Job: the upright back of a film carriage, joining its bottom plate to its top plate. Heights are from the bottom plate's top, sides from the centre; the back's front face is the fore-and-aft zero.

- The top plate's underside is 528.7 high and is screwed from above with M5, 20 aft. It carries a gearmotor of 80 mm diameter, whose body comes within 6.4 of the zero plane, near the centre.
- A door closes from the left. Its arm stops on the back's left edge, at 138, and its folded rim passes round that edge, 1.5 in front.
- The door's 6 mm latch pin enters at 122 left, 233.7 high, and holds 400 N sideways. It drops about 0.5 under a full film roll.
- A door switch needs two M4 threads at 129.5 left, 385.7 and 401.7 high.
- A cable bundle passes at 82 left, 285.7 high, in a 30 mm grommet hole.
- Two upright ears, 6.35 thick, are welded to the front face, 51.1 to 57.4 from the centre on each side and up to 328.7 high. They are screwed to the lift's trolley and carry the carriage. A hanger, welded across the front face at 493.7 high, hooks on the trolley while the screws go in. The trolley's side plates stand 0.5 in front of the back.

300 a year.

The motor leaves little depth in the middle, so the back is a single 3.04 mm S235 sheet and stays 3.3 mm clear of it. Laser cutting and folding give all its features in one blank, which is welded to the bottom plate.

The right edge is folded aft by 22 mm for stiffness. The left edge stays flat at 138, because the door's arm stops on it and the rim closes round it. At the top, two tabs 68 mm wide fold aft, one on each side of the motor. Each takes two clinch nuts, since the sheet is too thin for good M5 threads.

The latch hole is an upright slot of 7.5 × 11 mm, so the pin still finds it when the carriage sags. The 400 N bears on 6 × 3.04 mm, or 22 MPa, with 12 mm of metal to the edge. The M4 threads for the light door switch are cut in the sheet itself.

CAD program (OpenSCAD, mm):

```openscad
// Carriage back. +x is forward, +y is left, z is up; the front face is at x = -163 and the bottom plate's top at z = 6.35.

$fn = 96;
eps = 0.5;

GAUGE11 = 3.04;
PLATE6 = 6.35;
BEND_R = 3.5;  // inside radius
CLINCH_HOLE = 6.4;  // for a self-clinching nut M5
SIDES = [1, -1];  // left, right

BACK_X = -163;
BACK_Y = 138;
TOP_PLATE_Z = 535;
BACK_TAB = [52, 120];  // the top plate lies on a tab at each side of the motor
LATCH_PIN = 6;
LATCH_SLOT = [11, LATCH_PIN + 1.5];  // upright, so the pin finds it with a full roll or none
CATCH_Z = 400;
CATCH_W = 14;
CATCH_GAP = 3;
DOOR_LATCH = [BACK_X, 122, 240];
DOOR_CATCH = [BACK_X, BACK_Y - (CATCH_W + CATCH_GAP) / 2, CATCH_Z];
BACK_WAY = [BACK_X, 82, 292];
BACK_WAY_D = 30;
SENSOR_HOLES = [-8, 8];


function arc(c, r, from, to) =
    let (n = $fn / 4)
    [for (i = [0:n]) let (a = from + (to - from) * i / n) c + r * [cos(a), sin(a)]];

// The section of a folded sheet. Its outer corner is at the origin, with legs
// of length a toward -x and b toward +y; r is the inside radius.
module folded(t, a, b, r) {
    c = [-r - t, r + t];
    polygon(concat(
        arc(c, r + t, -90, 0),
        [[0, b], [-t, b]],
        arc(c, r, 0, -90),
        [[-a, t], [-a, 0]]
    ));
}

// A hole down along -z from the origin.
module drill(d, depth) {
    translate([0, 0, -depth])
        cylinder(d = d, h = depth + eps);
}

module sheet() {
    translate([BACK_X, -BACK_Y, PLATE6])
        linear_extrude(TOP_PLATE_Z - PLATE6 - 12)
            folded(GAUGE11, 22, 2 * BACK_Y, 6);
}

module tabs() {
    for (y = [BACK_TAB[1], -BACK_TAB[0]])
        translate([BACK_X, y, TOP_PLATE_Z])
            rotate([90, 0, 0])
                linear_extrude(BACK_TAB[1] - BACK_TAB[0])
                    mirror([0, 1])
                        folded(GAUGE11, 30, 12 + eps, BEND_R);
}

difference() {
    union() {
        sheet();
        tabs();
    }

    // top plate screws
    for (s = SIDES, y = [BACK_TAB[0] + 13, BACK_TAB[1] - 13])
        translate([BACK_X - 20, s * y, TOP_PLATE_Z])
            drill(CLINCH_HOLE, 8);

    translate(BACK_WAY)
        rotate([0, 90, 0])
            drill(BACK_WAY_D, 5);

    // door latch
    hull()
        for (s = SIDES)
            translate(DOOR_LATCH + [0, 0, s * (LATCH_SLOT[0] - LATCH_SLOT[1]) / 2])
                rotate([0, 90, 0])
                    drill(LATCH_SLOT[1], 5);

    // door catch
    for (h = SENSOR_HOLES)
        translate(DOOR_CATCH + [0, 0, h])
            rotate([0, 90, 0])
                drill(4, 5);
}
```
